Each wheel axle of a small rover runs in two bought flange bearings, bolted to two parallel plates. The bearings' bolt holes have clearance, so something else must centre each bearing on its plate's bore.
- Plate: 6 mm thick, bore 40 H7.
- Bearing: recess in its back, 50.8 mm diameter and 3.2 mm deep. The housing itself must seat on the metal behind it.
- At half of the places a 2.5 mm sheet with a 40.5 mm hole lies between bearing and plate.
- The bearing's inner ring, 28.2 mm in diameter, and a 27 mm sleeve turn inside, on the same axis.
- Radial load: up to 2.4 kN.
- Outdoor dust, dry.
- 96 a year, all alike.

Two diameters must share one axis, so I turn both seats in one hold, from 6061 tube, and part the ring off.

The spigot is 39.95 mm for the 40 H7 bore and the flange 50.75 mm for the recess, a nominal 0.05 mm of play at each. The flange is 3 mm thick in a 3.2 mm recess, so the housing seats on the metal behind it and never on the ring.

One length serves both places. The spigot is 6 mm long: flush with the far face of a bare plate, and 3.5 mm into the bore where the sheet lies between. Less its 0.5 mm chamfer, 3 mm still bears there. At 2.4 kN that is 2,400 / (40 × 3) = 20 MPa, low for 6061.

The 33 mm bore leaves 2.4 mm round the turning ring and 3 mm round the sleeve. No fastening is needed, as the bearing traps the flange.

The model, in FreeCAD:

```python
"""Bearing pilot. Its flange lies in the bearing's recess and its spigot in the plate's bore; the origin is on its shoulder."""

import FreeCAD as App
import Part
from FreeCAD import Vector

PLATE_T = 6
PILOT_D, PILOT_BORE, PILOT_FLANGE, PILOT_PLAY = 40, 33, 3, 0.05  # rings that centre the bearings in the plates' bores
BEARING_RECESS = (50.8, 3.2)  # machined centring recess in the back of the flange unit
CHAMFER = 0.5

bore, spigot, rim = PILOT_BORE / 2, (PILOT_D - PILOT_PLAY) / 2, (BEARING_RECESS[0] - PILOT_PLAY) / 2
points = [
    (bore, -PLATE_T),
    (spigot - CHAMFER, -PLATE_T),
    (spigot, -PLATE_T + CHAMFER),
    (spigot, 0),
    (rim, 0),
    (rim, PILOT_FLANGE - CHAMFER),
    (rim - CHAMFER, PILOT_FLANGE),
    (bore, PILOT_FLANGE),
    (bore, -PLATE_T),
]
section = Part.Face(Part.makePolygon([Vector(x, 0, z) for x, z in points]))
pilot = section.revolve(Vector(0, 0, 0), Vector(0, 0, 1), 360)

result = pilot
Part.show(result)
```
